Design the hub of the right-hand side brush on a robot vacuum. It sweeps dirt inwards, turning anticlockwise seen from above at 150 rpm.

Heights are from the floor, on the spindle's axis. The spindle has a shoulder at 12 mm and below it a 4.2 mm square with 0.5 mm corners, which ends at 9 mm. A 2.2 mm screw goes up into its end; the screw's head is 4.2 mm across and 1.8 mm high. A felt washer lies above the shoulder, under the robot's belly at 13 mm.

The bristles come as straight nylon bundles 3 mm thick. They must sweep a 70 mm radius and press on the floor, and must not pull out when the brush jams at 0.07 N·m. Owners replace the brush themselves, and it meets water, hair and furniture legs. 100,000 a year.

Three bundles, 120° apart, keep the floor swept without crowding the hub. Each runs past the axis at a distance of 11 mm, so that it trails the rotation and slides off furniture legs.

They point 11° down from a height of 9.4 mm. Over a 69 mm run that ends 4 mm below the floor, so the floor bends the tips up and they press on it.

I injection mould the hub in PP round the bundles' roots: it is tough, cheap and unharmed by water. Arms 5 mm square leave 1 mm of plastic round each bundle and grip it for 14 mm. A jam puts 0.07 / 0.07 = 1 N across one tip. But a caught tip pulls its bundle straight, and then the lever is only the 11 mm offset: the pull along the bundle is 0.07 / 0.011 = 6.4 N.

A plain hole would have nothing but friction against that pull, for PP doesn't bond to nylon. So a hot plate melts each bundle's root end into a head 3.6 mm across and 1 mm long before it goes into the mould, and the PP sets round it, 0.7 mm thick at the thinnest. The head's 3.1 mm² step bears on the PP with 6.4 / 3.1 = 2.1 MPa, where PP stands about 30 MPa.

The disc between them is 27 mm across and 3.4 mm thick. A 4.35 mm square socket, 3 mm deep, takes the drive, so the screw only holds the hub up. Its head sits flush in a recess below, under a 1.4 mm floor, where hair can't catch it.

CAD program (FreeCAD, mm):

```python
"""Right brush hub."""

import math

import FreeCAD as App
import Part
from FreeCAD import Vector

WALL = 2
DRAFT = 1
RIB_DRAFT = 0.6
SMALL_CLEAR = 2.4
BELLY = 13  # underside of the chassis
BED = BELLY + WALL
BRUSH_HUB_D, BRUSH_ARM_L, BRUSH_OFFSET, BRUSH_Z, TUFT_D, SQUARE = 27, 16, 11, 8.6, 3, 4.2
TUFT_Z, TUFT_TILT = 9.4, 11  # free, the bristles would end 4 below the floor
TUFT_HEAD_D, TUFT_HEAD_L = 3.6, 1  # each bundle's root end is melted into a head before moulding


def slope(angle):
    return math.tan(math.radians(angle))


def rounded_square(width, corner, z):
    """An upright square's outline at height z, with rounded corners."""
    h = width / 2 - corner
    arcs = []
    for k, (x, y) in enumerate([(h, h), (-h, h), (-h, -h), (h, -h)]):
        circle = Part.Circle(Vector(x, y, z), Vector(0, 0, 1), corner)
        arcs.append(Part.ArcOfCircle(circle, k * math.pi / 2, (k + 1) * math.pi / 2))
    edges = []
    for arc, following in zip(arcs, arcs[1:] + arcs[:1]):
        edges += [arc.toShape(), Part.LineSegment(arc.EndPoint, following.StartPoint).toShape()]
    return Part.Wire(edges)


def turned(profile):
    """A profile of radii and heights, revolved about an upright axis."""
    points = [Vector(x, 0, z) for x, z in profile]
    face = Part.Face(Part.makePolygon(points + points[:1]))
    return face.revolve(Vector(0, 0, 0), Vector(0, 0, 1), 360)


BRUSH_HUB_TOP = BELLY - 1
TUFT_SEATS = [
    App.Placement(Vector(0, 0, 0), App.Rotation(Vector(0, 0, 1), 120 * k))
    * App.Placement(Vector(0, BRUSH_OFFSET, 0), App.Rotation())
    for k in range(3)
]


def sloping(bar, x0, x1):
    """A bar along x, tilted to a tuft's axis and trimmed to x0 and x1."""
    tilt = App.Placement(Vector(0, 0, TUFT_Z), App.Rotation(Vector(0, 1, 0), TUFT_TILT))
    return bar.transformed(tilt.toMatrix()).common(Part.makeBox(x1 - x0, 20, BED, Vector(x0, -10, 0)))


def round_bar(diameter, x0, x1):
    bar = Part.makeCylinder(diameter / 2, x1 - x0 + 4, Vector(x0 - 2, 0, 0), Vector(1, 0, 0))
    return sloping(bar, x0, x1)


def tuft_arm():
    x0, x1, width = 0.5, BRUSH_ARM_L, TUFT_D + 2
    bar = Part.makeBox(x1 - x0 + 4, width, width, Vector(x0 - 2, -width / 2, -width / 2))
    bar = bar.makeFillet(1.2, [e for e in bar.Edges if e.BoundBox.XLength > width + 1])
    return sloping(bar, x0, x1)


def tuft_root():
    return round_bar(TUFT_D, 2, BRUSH_ARM_L + 2)


def tuft_head():
    """The melted head at the root's inner end, which locks the tuft into the hub."""
    return round_bar(TUFT_HEAD_D, 2, 2 + TUFT_HEAD_L)


def at_seats(shape):
    return [shape.transformed(place.toMatrix()) for place in TUFT_SEATS]


def make_right_brush_hub():
    r, seat = BRUSH_HUB_D / 2, BRUSH_Z + 0.4
    hub = turned([(0, BRUSH_HUB_TOP), (r - 1.5, BRUSH_HUB_TOP), (r - 0.1, BRUSH_HUB_TOP - 1), (r, BRUSH_Z), (4.3, BRUSH_Z), (4.1, BRUSH_Z - 2.8), (0, BRUSH_Z - 2.8)])
    hub = hub.multiFuse(at_seats(tuft_arm())).removeSplitter()
    for tuft in at_seats(tuft_root()) + at_seats(tuft_head()):
        hub = hub.cut(tuft)

    width = SQUARE + 0.15
    inset = (BRUSH_HUB_TOP - seat) * slope(RIB_DRAFT)
    socket = Part.makeLoft([
        rounded_square(width - 2 * inset, 0.4 - inset, seat),
        rounded_square(width, 0.4, BRUSH_HUB_TOP),
    ], True, True)
    hole = Part.makeCylinder(SMALL_CLEAR / 2, seat)
    z0, z1 = BRUSH_Z - 2.8, seat - 1.4
    recess = Part.makeCone(4.8 / 2, 4.8 / 2 - (z1 - z0) * slope(DRAFT), z1 - z0, Vector(0, 0, z0))
    for tool in (socket, hole, recess):
        hub = hub.cut(tool)
    return hub.removeSplitter()


result = make_right_brush_hub()
Part.show(result)
```
